- Hinge pin of a hand lever on a lifting device.
- Datum: the pin's middle.
- It turns in two plain bearings of 8 mm bore, from 19 to 29 mm out on each side.
- The lever's two hubs, 8 mm bore, sit from 29.5 to 62.5 mm out. They must be held sideways with about 0.5 mm of play.
- Load: 200 N on the lever, 160 mm from the axis, against a stop. The stop pushes on both hubs 34.5 mm out, with about 1.2 kN each.
- Swing: 28 degrees, thousands of times a day.
- Wiped wet.
- The lever must come off with hand tools.
- 100 a year.

The stop is the hard case. With 1.2 kN at 34.5 mm, and the bearing's middle at 24 mm, the arm is 10.5 mm and the moment 12.6 N m. On a pin of 7.96 mm that makes about 250 MPa. The hubs bear partly closer in, so the true figure is lower, but soft 303 yields near 240 MPa. The bar therefore has to be cold-drawn, and the stop load is to be tested.

Stainless 303 stands the wet wiping and turns well. The pin is ground to 7.96 mm, 0.04 mm under the bores.

It has no head, so it can be drawn out to either side. A groove at each end takes a 6 mm E-clip, 63 mm from the middle, which leaves the hubs 0.5 mm of play. The total length is 134 mm, with a 3.2 mm land outside each groove and chamfered ends for threading it through the two bearings and two hubs.

The model, in OpenSCAD:

```openscad
// Pivot pin.

$fn = 96;
eps = 0.01;

EDGE = 0.5;  // lead-in chamfer on turned pieces
PIVOT_L = 56;
PIN_D = 7.96;
PIN_L = 134;
PIN_CLIP = [6, 12, 0.7];
BUSH_FLANGE = 1;
END_PLAY = 0.5;
LEVER_HUB_L = 33;
LEVER_HUB_X = PIVOT_L / 2 + BUSH_FLANGE + END_PLAY;
PIN_GROOVE = LEVER_HUB_X + LEVER_HUB_L + END_PLAY;

module chamfered_rod(d, length) {
    hull() {
        cylinder(d = d, h = length - 2 * EDGE, center = true);
        cylinder(d = d - 2 * EDGE, h = length, center = true);
    }
}

module clip_groove(clip) {
    width = clip[2] + 0.1;
    difference() {
        cylinder(r = PIN_D, h = width);
        translate([0, 0, -eps])
            cylinder(d = clip[0], h = width + 2 * eps);
    }
}

difference() {
    chamfered_rod(PIN_D, PIN_L);
    for (z = [PIN_GROOVE, -PIN_GROOVE - PIN_CLIP[2] - 0.1])
        translate([0, 0, z])
            clip_groove(PIN_CLIP);
}
```
